In a gas flow controller, a soft nickel ring seals the joint between two lapped steel blocks. This part lies round the ring and sets how far it is crushed. Datum: the ring's axis.

- Ring: 16.95 mm outside, 1.18 high when new. It is to lose 15% of its height whatever the screw torque, and must be kept on the axis.
- Four M4 screws cross the joint on a 19 mm square. They pull up to 24 kN together.
- Two 2 mm dowels cross it too, 12 mm to either side on the horizontal centre line.
- Room: 14 mm below the axis, 14.3 above, 39 wide.
- It lies outside the seal, in cleanroom air at 5 to 50 °C.
- Each controller has two such joints: 6,000 a year.

The crush has to come from a solid stop, so thickness is the size that matters: 1.18 x 0.85 = 1.0 mm. Once both blocks touch the plate, more torque doesn't crush the ring further.

A flat part with seven holes, needed 6,000 times a year, suits piercing and blanking from 1 mm strip. 304 will do, as no gas reaches it. Burrs would add to the thickness: one of 0.05 mm that holds the blocks apart leaves the ring a crush of 0.13 mm, or 11%. So the plates are deburred on both faces and flattened, and their thickness is held to 1 ±0.02 mm, which keeps the crush between 14 and 17%.

The bore is 17.1, which leaves 0.075 mm all round the ring and so centres it. Screw holes are 4.3 and dowel holes 2.2, so the dowels line up the blocks and not the plate.

The outline is 27 x 30.5 mm with 1 mm corners. That leaves about 530 mm² of face. Even if the ring carried nothing, the pressure would be 24,000 N / 530 mm² = 45 MPa, well within what 304 bears. The narrowest web, 1.85 mm at the edge, is wider than the strip is thick, so it doesn't tear in piercing.

The part in CadQuery (millimetres):

```python
"""Seal plate, laid flat: the ring's axis is z, and x is upright in the controller."""

import cadquery as cq

END_PITCH = 19
END_HOLE = 4.3
PLATE_T, PLATE_W, PLATE_H, PLATE_R = 1, 30.5, 27, 1
DOWEL_PITCH = 24
PLATE_BORE = 17.1
M2_HOLE = 2.2

plate = (
    cq.Workplane("XY")
    .rect(PLATE_H, PLATE_W)
    .extrude(PLATE_T)
    .edges("|Z")
    .fillet(PLATE_R)
)
holes = (
    cq.Workplane("XY")
    .circle(PLATE_BORE / 2)
    .rarray(END_PITCH, END_PITCH, 2, 2)
    .circle(END_HOLE / 2)
    .extrude(PLATE_T)
)
dowel_holes = (
    cq.Workplane("XY")
    .pushPoints([(0, -DOWEL_PITCH / 2), (0, DOWEL_PITCH / 2)])
    .circle(M2_HOLE / 2)
    .extrude(PLATE_T)
)

result = plate.cut(holes).cut(dowel_holes)
```
